- Purpose: the bone of a humanoid's forearm, from the twist drive to the wrist.
- Datum: the twist drive's output face; z runs toward the hand, y away from the body.
- Twist drive: Ø31 hub, eight M2 on Ø27.5, and on the same circle, toward +y, a Ø2 pin that stands 2 mm out. A 2 mm cable comes out of its centre and must leave sideways.
- Wrist drive: axis along y at z = 36, flange face at y = 3, Ø42 body, six M2.5 on Ø47. It moves the wrist by a rod beyond y = 40.
- Wrist pivot: axis along y at z = 158. A Ø12 journal runs in two 12 × 24 × 6 bearings, at y 21.5 to 27.5 and 29 to 35.
- Keep clear: 36.1 mm round the pivot axis for y below 15, where the wrist swings.
- Covers: two M2.5 screws each on the inner and outer faces, at z 80 and 100. On the right arm they sit at x = 9 inside and x = -9 outside, on the left arm the other way round; one frame serves both arms.
- Load: 3 kg in the hand. To hold it with the wrist fully bent, the rod pulls the journal's end with about 510 N, at y = 43.
- Needed: 120 a year.

The wrist swings in the middle of the arm, so the frame has to start on the centre line and finish beside it. I mill it in one piece from 7075: a flange, a 6 mm web that is also the wrist drive's ring, then a box that steps outward to the pivot.

The pivot is held from one side only, which keeps the other side free for the hand. Both bearings share an end plate 13.5 mm thick: two 6 mm seats and 1.5 mm between them. Their centres are 7.5 mm apart and the rod pulls 11 mm beyond the outer one, which therefore sees 510 N × 18.5 / 7.5 = 1.3 kN. The dividing lip has a Ø21 hole and touches the outer rings only.

The box is 38 mm deep and 30 mm wide. A pocket right through it leaves 6 mm walls, thick enough for the cover screws' threads. Its lower edge slopes from z = 112 to the plate and clears the swinging wrist.

At the twist drive's flange, a 7 mm high window in the web lets the cable out sideways.

The part in FreeCAD (millimetres):

```python
"""Forearm frame. Drawn on the twist module's output, y outward: the wrist pitch module's ring, then a box that steps out to the wrist's bearings."""

import math
import FreeCAD as App
import Part
from FreeCAD import Vector

FOREARM, FOREARM_SEAM, WRIST_DRIVE = 250, 92, 128
FREE_HOLE = 2.4  # for M2
SLIP, TIGHT, LEAD = 0.04, 0.02, 0.4  # play on a pilot, interference of a press fit, lead-in chamfer
RECESS = 1
PIN_HEIGHT = 2
X, Y, Z = Vector(1, 0, 0), Vector(0, 1, 0), Vector(0, 0, 1)

# The M52 module, which serves both the twist and the wrist pitch
D = 52  # over the gear ring
BODY = 42  # over the motor, which is the pilot
HUB = 31  # the output's pilot
OUT_COUNT, OUT_CIRCLE = 8, 27.5  # output screws
HOLD_COUNT, HOLD_THREAD = 6, 2.5  # mounting screws
PIN = 2
TUBE_BORE = 5
CABLE_WAY = TUBE_BORE + 1.5  # the hole for its cable bush

# The tee: a flange on one module's output (z = 0) whose web is the ring of the next
REACH = WRIST_DRIVE - FOREARM_SEAM
FLANGE = 5
WEB = 6
WAIST = 9  # where the web widens to the ring
WINDOW = 7  # the height of the opening by which the cable leaves the output's bore

WRIST_PLATE = (21.5, 35)
BEARING = (12, 24, 6)  # 6901
COVER_THREAD = 2.5


def profile(*corners):
    """A face from corners in counter-clockwise order: (u, v) or (u, v, fillet radius)."""
    spots = [Vector(c[0], c[1], 0) for c in corners]
    turns, edges = [], []
    for k, (p, c) in enumerate(zip(spots, corners)):
        if len(c) > 2:
            a = (spots[k - 1] - p).normalize()
            b = (spots[(k + 1) % len(spots)] - p).normalize()
            t = a.getAngle(b) / 2
            back = c[2] / math.tan(t)
            middle = p + (a + b).normalize() * (c[2] / math.sin(t) - c[2])
            turns.append((p + a * back, middle, p + b * back))
        else:
            turns.append((p, None, p))
    for k, (start, middle, stop) in enumerate(turns):
        last = turns[k - 1][2]
        if (start - last).Length > 1e-6:
            edges.append(Part.LineSegment(last, start).toShape())
        if middle is not None:
            edges.append(Part.Arc(start, middle, stop).toShape())
    return Part.Face(Part.Wire(edges))


def mirrored(*half):
    """A face that is symmetric about u = 0, from the corners of its right half, bottom to top."""
    return profile(*half, *((-c[0], *c[1:]) for c in half[::-1]))


def panel(u0, u1, v0, v1, r):
    return profile((u0, v0, r), (u1, v0, r), (u1, v1, r), (u0, v1, r))


def prism(axis, a, b, face):
    """The face drawn out along an axis from a to b. Its u, v are y, z along x; x, z along y."""
    solid = face.extrude(Vector(0, 0, b - a))
    if axis == "x":
        solid.Placement = App.Placement(Vector(a, 0, 0), App.Rotation(Vector(1, 1, 1), 120))
    else:
        solid.Placement = App.Placement(Vector(0, b, 0), App.Rotation(X, 90))
    return solid


def circle_of(count, across, start=0.5):
    """Spots on a bolt circle; start is in pitches from the x axis."""
    return [(across / 2 * math.cos(t), across / 2 * math.sin(t)) for t in (2 * math.pi * (k + start) / count for k in range(count))]


def holes(spots, way, *steps, lead=0):
    """Stepped holes that go down from a face: each step is a diameter and the depth that it reaches."""
    tools = []
    for p in spots:
        top = 0
        if lead:
            r = steps[0][0] / 2
            tools.append(Part.makeCone(r + lead, r, lead, p, way))
            top = lead
        for d, depth in steps:
            tools.append(Part.makeCylinder(d / 2, depth - top, p + way * top, way))
            top = depth
    return tools


def ring_corner(low, high):
    """The corner where the tangents from two points to the ring meet; rounded to the ring's radius, it follows the ring."""
    r = D / 2
    a = math.atan2(low[1] - REACH, low[0]) + math.acos(r / math.hypot(low[0], low[1] - REACH))
    b = math.atan2(high[1] - REACH, high[0]) - math.acos(r / math.hypot(high[0], high[1] - REACH))
    away = r / math.cos((b - a) / 2)
    return away * math.cos((a + b) / 2), REACH + away * math.sin((a + b) / 2), r


end, half = FOREARM - FOREARM_SEAM, 15
flat = HUB / 2 + 1.5

# Web with the wrist pitch module's ring
web = prism("y", -WEB / 2, WEB / 2, mirrored(
    (flat, 0), (flat, WAIST, 10), ring_corner((flat, WAIST), (half, 64)), (half, 64, 8), (half, 70)))

# Box that steps out to the wrist's bearings
box = prism("x", -half, half, profile(
    (-WEB / 2, 66), (WRIST_PLATE[1], 66), (WRIST_PLATE[1], end), (WRIST_PLATE[0], end), (WRIST_PLATE[0], 122, 10), (-WEB / 2, 112)))

# Round end of the wrist plate
arc = Part.Arc(Vector(half, end, 0), Vector(0, end + half, 0), Vector(-half, end, 0)).toShape()
chord = Part.LineSegment(Vector(-half, end, 0), Vector(half, end, 0)).toShape()
plate_end = prism("y", *WRIST_PLATE, Part.Face(Part.Wire([arc, chord])))

# Flange on the twist module's output
flange = Part.makeCylinder(flat + 1.5, FLANGE + RECESS, Vector(0, 0, -RECESS))
flange = flange.common(Part.makeBox(2 * flat, 2 * D, FLANGE + RECESS, Vector(-flat, -D, -RECESS)))

frame = web.multiFuse([box, plate_end, flange]).removeSplitter()

# Openings in the box and, for the cable, in the web
window_half = TUBE_BORE / 2 + 4.5
cuts = [
    prism("x", -half, half, panel(WEB / 2, WRIST_PLATE[1] - 6, 71, 108, 5)),
    prism("y", -WEB / 2, WEB / 2, panel(-window_half, window_half, FLANGE, FLANGE + WINDOW, min(WINDOW / 2 - 0.4, 3.5))),
]

# The pilot bore and the threads of the ring that carries the wrist pitch module
cuts += holes([Vector(0, WEB / 2, REACH)], -Y, (BODY + SLIP, WEB), lead=LEAD)
cuts += holes([Vector(v, WEB / 2, REACH + u) for u, v in circle_of(HOLD_COUNT, (D + BODY) / 2)], -Y, (HOLD_THREAD, WEB))

# The recess, cable way, pin hole and screw holes over the twist module's output
cuts += holes([Vector(0, 0, -RECESS)], Z, (HUB + SLIP, RECESS), (CABLE_WAY, RECESS + FLANGE), lead=0.3)
cuts += holes([Vector(0, OUT_CIRCLE / 2, 0)], Z, (PIN + 0.1, PIN_HEIGHT + 0.5))
cuts += holes([Vector(u, v, 0) for u, v in circle_of(OUT_COUNT, OUT_CIRCLE)], Z, (FREE_HOLE, FLANGE))

# Bearing seats
for way, y in zip((Y, -Y), WRIST_PLATE):
    cuts += holes([Vector(0, y, end)], way, (BEARING[1] - TIGHT / 2, BEARING[2]), lead=0.3)
cuts += holes([Vector(0, WRIST_PLATE[0], end)], Y, (21, WRIST_PLATE[1] - WRIST_PLATE[0]))

# Threads for the wrist shell and the rod cover
for way, y in ((Y, -WEB / 2), (-Y, WRIST_PLATE[1])):
    spots = [Vector(x, y, z - FOREARM_SEAM) for x in (-9, 9) for z in (172, 192)]
    cuts += holes(spots, way, (COVER_THREAD, 6))

result = frame.cut(cuts).removeSplitter()
Part.show(result)
```
